A robot arm for outdoor work, with a payload of 10 kg, needs its foot. Below is a flat plate with four M8 threads on a 170 mm circle and a 6 mm dowel on the same circle, midway between two of them. Above, with its seam 90.5 mm over the plate, comes the first joint: a 132 mm spigot, 12 mm deep, with ten M4 threads round it 5.5 mm below the seam, and an 11 mm wide rubber band on a 145 mm seat that covers the screws, flush with a 148 mm joint. Opposite the dowel, 36 mm up, an M20 connector with a 30 mm body enters from the side, and its cores go up the middle. Arm moves put up to 459 N m on the foot, in tilt or twist; 30 a year.

Almost every interface is round and shares one axis, so the body is turned from 6061. The spigot's bore and the band's seat are cut on the lathe too, which keeps the arm square to its plate. A casting pattern would hardly pay at 30 a year for such a plain shape.

A 192 mm flange takes the M8 circle. Tipping on its edge under 459 N m, the farthest screw sees up to 1.6 kN. From the flange the wall sweeps up to 148 mm with a 60 mm radius, so between the pockets described below the load has no sharp corner to cross.

That sweep would bury the screw heads, so eight 38 mm wide pockets are milled down to a 14 mm foot. Four take the screws, one gives access to the dowel and one to the connector, and the ribs between them stiffen the flange. Each pocket's floor does meet the wall in a sharp corner. There 1.6 kN on a screw 10.5 mm out bends the 38 x 14 mm section of the foot with about 14 MPa; even tripled by the corner, that stays well under the 95 MPa or so that 6061-T6 endures in fatigue. The 116 mm bore leaves a 16.5 mm wall for the connector's thread and plenty of room for the cores.

CAD program (build123d, mm):

```python
"""Arm base."""

import math
from collections import namedtuple
from functools import cache
from build123d import *

X = Vector(1, 0, 0)
Z = Vector(0, 0, 1)
ORIGIN = Vector(0, 0, 0)
CUT = Mode.SUBTRACT
CLEAR = {2: 2.4, 2.5: 2.9, 3: 3.4, 4: 4.5, 5: 5.5, 6: 6.6, 8: 9, 10: 11, 12: 13}
SUNK = 2.24  # ISO 10642 head, in diameters
LEAD_IN = 0.5
SHOULDER_Z = 176.5
BASE_D = 192
BASE_FOOT = 14
BASE_CIRCLE = 170
BASE_POCKET = 38
BASE_POCKETS = 8
BASE_PLUG_Z = 36
BASE_SPOT = 32
BAND = 1.5
Seam = namedtuple("Seam", "name d spigot depth screw count band")
SEAM_L = Seam("Shoulder", 148, 132, 12, 4, 10, 11)
Housing = namedtuple("Housing", "name barrel branch_z reach root seam blend wall rim_z rim_bore cap_z cap_d cap_slope")
SHOULDER = Housing("Shoulder", (148, 149, 136), 86, 104, 134, SEAM_L, 8, 5, 160, 131, 203, 120, 3)
ISO_DOWEL = 6


def outline(points, plane=Plane.XY):
    """A sketch through corners (x, y); a third number rounds a corner, or chamfers it if negative."""
    corners = []
    for before, here, after in zip(points[-1:] + points[:-1], points, points[1:] + points[:1]):
        p, size = Vector(here[:2]), here[2] if len(here) > 2 else 0
        u, v = (Vector(before[:2]) - p).normalized(), (Vector(after[:2]) - p).normalized()
        if size > 0:
            half = math.radians(u.get_angle(v)) / 2
            run = size / math.tan(half)
            corners.append([p + u * run, p + (u + v).normalized() * size * (1 / math.sin(half) - 1), p + v * run])
        else:
            corners.append([p - u * size, p - v * size] if size else [p])
    with BuildSketch(plane) as sketch:
        with BuildLine():
            for corner, following in zip(corners, corners[1:] + corners[:1]):
                if len(corner) > 1:
                    (ThreePointArc if len(corner) == 3 else Line)(*corner)
                if (following[0] - corner[-1]).length > 1e-6:
                    Line(corner[-1], following[0])
        make_face()
    return sketch.sketch


def turned(points, mode=Mode.ADD, at=ORIGIN, way=Z):
    """Revolves corners (radius, along) about the line from at along way."""
    across = -X if abs(way.X) < 0.9 else -Z
    revolve(outline(points, Plane(at, across, across.cross(way))), Axis(at, way), mode=mode)


def facing(points, way):
    return [Plane(Vector(p), z_dir=way).location for p in points]


def rods(places, d, length, mode=Mode.ADD):
    with Locations(*places):
        Cylinder(d / 2, length, align=(Align.CENTER, Align.CENTER, Align.MIN), mode=mode)


@cache
def stepped(*corners):
    """The body of a hole with a countersink or a step."""
    return Solid.revolve(Face(Wire.make_polygon([(r, 0, z) for r, z in corners])), 360, Axis.Z).rotate(Axis.Z, 37)


def holes(places, d, depth, sink=0):
    """Holes into the faces that the places stand on, countersunk to the diameter sink."""
    with Locations(*places):
        if sink:
            add(stepped((0, 0), (sink / 2, 0), (d / 2, (d - sink) / 2), (d / 2, -depth), (0, -depth)), mode=CUT)
        else:
            Cylinder(d / 2, depth, align=(Align.CENTER, Align.CENTER, Align.MAX), mode=CUT)


def circle(d, angles, z=0, at=(0, 0)):
    return [Vector(at[0], at[1], z) + (X * d / 2).rotate(Axis.Z, a) for a in angles]


def evenly(count):
    return [360 * (k + 0.5) / count for k in range(count)]


def radial(d, angles, z):
    return [Rot(0, 0, a) * Pos(d / 2, 0, z) * Rot(0, 90, 0) for a in angles]


def seam_screws(seam, d, mouth=Location()):
    return [mouth * place for place in radial(d, evenly(seam.count), 0.5 - seam.depth / 2)]


def socket(seam, mouth):
    """Faces a link's end, bores it for a spigot, and sinks the band's seat and the screws."""
    at, way = mouth.position, Plane(mouth).z_dir
    r, seat, far = seam.spigot / 2, seam.d / 2 - BAND, seam.d / 2 + 12
    turned([(0, -seam.depth), (r, -seam.depth), (r, 0, -LEAD_IN), (seat, 0), (seat, -seam.band), (far, -seam.band), (far, 20), (0, 20)], CUT, at, way)
    holes(seam_screws(seam, 2 * seat, mouth), CLEAR[seam.screw], seat - r + 1, SUNK * seam.screw)


top, r = SHOULDER_Z - SHOULDER.branch_z, SEAM_L.d / 2
with BuildPart() as base:
    turned([(58, 0, -1), (BASE_D / 2, 0, -1), (BASE_D / 2, BASE_FOOT + 4), (r, 62, 60), (r, top), (58, top)])
    socket(SEAM_L, Pos(0, 0, top))
    with BuildSketch(Plane.XY.offset(BASE_FOOT)):
        with PolarLocations(r + 0.5 + BASE_POCKET, BASE_POCKETS):
            SlotOverall(2 * BASE_POCKET, BASE_POCKET)
    extrude(amount=top, mode=CUT)
    holes(facing(circle(BASE_CIRCLE, evenly(4), BASE_FOOT), Z), CLEAR[8], BASE_FOOT)
    holes(facing(circle(BASE_CIRCLE, (0,), BASE_FOOT), Z), ISO_DOWEL, BASE_FOOT)
    holes(radial(2 * r + 1, (180,), BASE_PLUG_Z), 20, 20)
    rods(radial(2 * r + 1, (180,), BASE_PLUG_Z), BASE_SPOT, 25, CUT)

result = base.part
```
